Design the bracket that holds a lower corner of a sheet panel on a robot's pedestal. It stands on a 20 mm steel floor plate, to which it may be permanently joined. The panel leans inward at 23° from the vertical, and an M6 screw passes through it square to its face. That screw meets the panel's inner face 75 mm above the floor plate's top, and 1 mm inside the plate's edge on two sides of the pedestal or 4 mm on the other two. On those other two a castor's seat, 12 mm high, stands behind the bracket and begins 48 mm inside the plate's edge. The panel weighs about 5 kg, hangs on four such screws and is taken off for service. One design must serve all eight places, so 480 are needed a year.

One flat piece on edge can do this, so I cut it by laser from 12 mm S235 and weld it to the floor plate. Its outline does the work: the foot is 38 mm long and ends 2 mm inside the nearer plate edge, then the front leans outward to meet the panel. From 52 to 92 mm up, the edge is cut at the panel's own 23°, so the sheet lies flat on it.

The M6 thread goes into that sloping edge, square to it and 12 mm deep, drilled in a jig. In 12 mm plate it leaves 3 mm of steel on each side. A bent sheet bracket would need a weld nut and a bend held to angle; here the laser sets the angle. The post is coated with the frame.

The part in build123d (millimetres):

```python
"""Panel post, lying flat: x points out of the pedestal, y up from the floor plate's top, z through the thickness.
The floor plate's edge lies at x = 198 on two sides of the pedestal, and at x = 201 on the other two."""

import math
from typing import NamedTuple
from build123d import *

FRONT = (1, 0, 0)
LEFT = (0, 1, 0)
UP = (0, 0, 1)
PITCH = {3: 0.5, 4: 0.7, 5: 0.8, 6: 1, 8: 1.25, 10: 1.5, 12: 1.75, 16: 2, 20: 2.5}  # ISO 261 coarse


class Holes(NamedTuple):
    """A pattern of like holes: their mouths, the way out of the metal, size and depth."""
    at: list
    way: tuple
    d: float
    deep: float
    kind: str = "drilled"  # or "tapped" (blind), "tapped through", "reamed" (blind), "reamed through"
    sink: tuple = (0, 0)  # counterbore: diameter, depth
    fine: float = 0  # pitch of a fine thread
    cone: float = 0  # diameter of a 90 degree countersink or lead-in
    jigged: bool = False  # on the drill press: a 118 degree point, and reamed to the foot

    @property
    def pitch(self):
        return self.fine or PITCH[self.d]

    @property
    def blind(self):
        return self.kind in ("tapped", "reamed")

    @property
    def core(self):
        """The drill that goes before the tap or reamer."""
        return round(self.d - self.pitch + 0.01, 1) if "tapped" in self.kind else round(self.d - 0.2, 1)

    @property
    def run_out(self):
        """How far that drill goes beyond a blind thread or reamed seat."""
        return 3 * self.pitch if "tapped" in self.kind else 0 if self.jigged else 0.6

    def seats(self, frame=Location(), lift=0):
        """Where the screw heads bear, lift above the mouths, on a piece that stands at frame."""
        return [frame * facing(Vector(p) + Vector(self.way) * (lift - self.sink[1]), self.way) for p in self.at]

    def threads(self):
        return [thread(self.d, p, Vector(p) - Vector(self.way) * self.deep, False, self.pitch) for p in self.at]


class Seat(NamedTuple):
    """A machined round recess: centre of its mouth, the way out, diameter, depth, lead-in, and how far it is cleared above."""
    at: tuple
    way: tuple
    d: float
    deep: float
    lead: float = 0
    over: float = 0


class Pocket(NamedTuple):
    """A milled face or pocket: its outline on the floor's plane, and how high it is cleared."""
    floor: Plane
    outline: Sketch
    high: float


def facing(at, way):
    """A place whose z points along way."""
    return Location(Plane(at, x_dir=LEFT if abs(Vector(way).X) > 0.5 else FRONT, z_dir=way))


def thread(d, start, end, male=True, pitch=None):
    return {"male": male, "d": d, "pitch": pitch or PITCH[d], "from": list(start), "to": list(end)}


def outline(points, r=0):
    with BuildSketch() as sketch:
        Polygon(*points, align=None)
        if r:
            fillet(sketch.vertices(), r)
    return sketch.sketch


def cutter(f):
    """The metal that one hole or seat takes away, with its mouth at the origin."""
    r = f.d / 2
    if isinstance(f, Seat):
        wall = [(r + f.lead, f.over + 0.01), (r + f.lead, 0), (r, -f.lead)] if f.lead else [(r, f.over + 0.01)]
        profile = [(0, f.over + 0.01), *wall, (r, -f.deep), (0, -f.deep)]
    else:
        wall = [(f.sink[0] / 2, 0.01), (f.sink[0] / 2, -f.sink[1]), (r, -f.sink[1])] if f.sink[0] else [(r, 0.01)]
        if f.cone:
            wall = [(f.cone / 2 + 0.01, 0.01), (r, r - f.cone / 2)]
        tip = f.deep + f.run_out if f.blind else 0
        foot = [(r, -f.deep), (f.core / 2, -f.deep), (f.core / 2, -tip), (0, -tip - (0.3 if f.jigged else 0.18) * f.core)] if f.blind else [(r, -f.deep - 0.01), (0, -f.deep - 0.01)]
        profile = list(dict.fromkeys([(0, 0.01), *wall, *foot]))
    return Solid.revolve(Plane.XZ * outline(profile).face(), 360, Axis.Z)


def machine(*features):
    """Cuts holes, seats and pockets out of the part being built."""
    tools = []
    for f in features:
        if isinstance(f, Pocket):
            tools.append(Solid.extrude(f.floor * f.outline.face(), f.floor.z_dir * f.high))
        else:
            tool = cutter(f)
            tools += [facing(p, f.way) * tool for p in ([f.at] if isinstance(f, Seat) else f.at)]
    add(tools, mode=Mode.SUBTRACT)


def slab(sketch, thick, *features):
    """A flat piece on z = 0, with its holes."""
    with BuildPart() as piece:
        extrude(sketch, thick, dir=UP)
        if features:
            machine(*features)
    return piece.part


PEDESTAL_H = 640
LEAN = 23
SIN_LEAN, COS_LEAN = math.sin(math.radians(LEAN)), math.cos(math.radians(LEAN))
FLOOR_Z = 80
FLOOR_T = 20
FLOOR_TOP = FLOOR_Z + FLOOR_T
PANEL_LOW_V = -505
POST_T = 12
POST_HIGH = PEDESTAL_H - FLOOR_TOP  # from the floor plate up to the pedestal's top, where the panel's inner face is at x = 0
POST = [(158, 0), (196, 0), *(((POST_HIGH - z) * SIN_LEAN / COS_LEAN, z) for z in (52, 92)), (166, 92)]
POST_TAP = Holes([(-PANEL_LOW_V * SIN_LEAN, POST_HIGH + PANEL_LOW_V * COS_LEAN, POST_T / 2)], (COS_LEAN, SIN_LEAN, 0), 6, 12, "tapped")

result = slab(outline(POST), POST_T, POST_TAP)
```
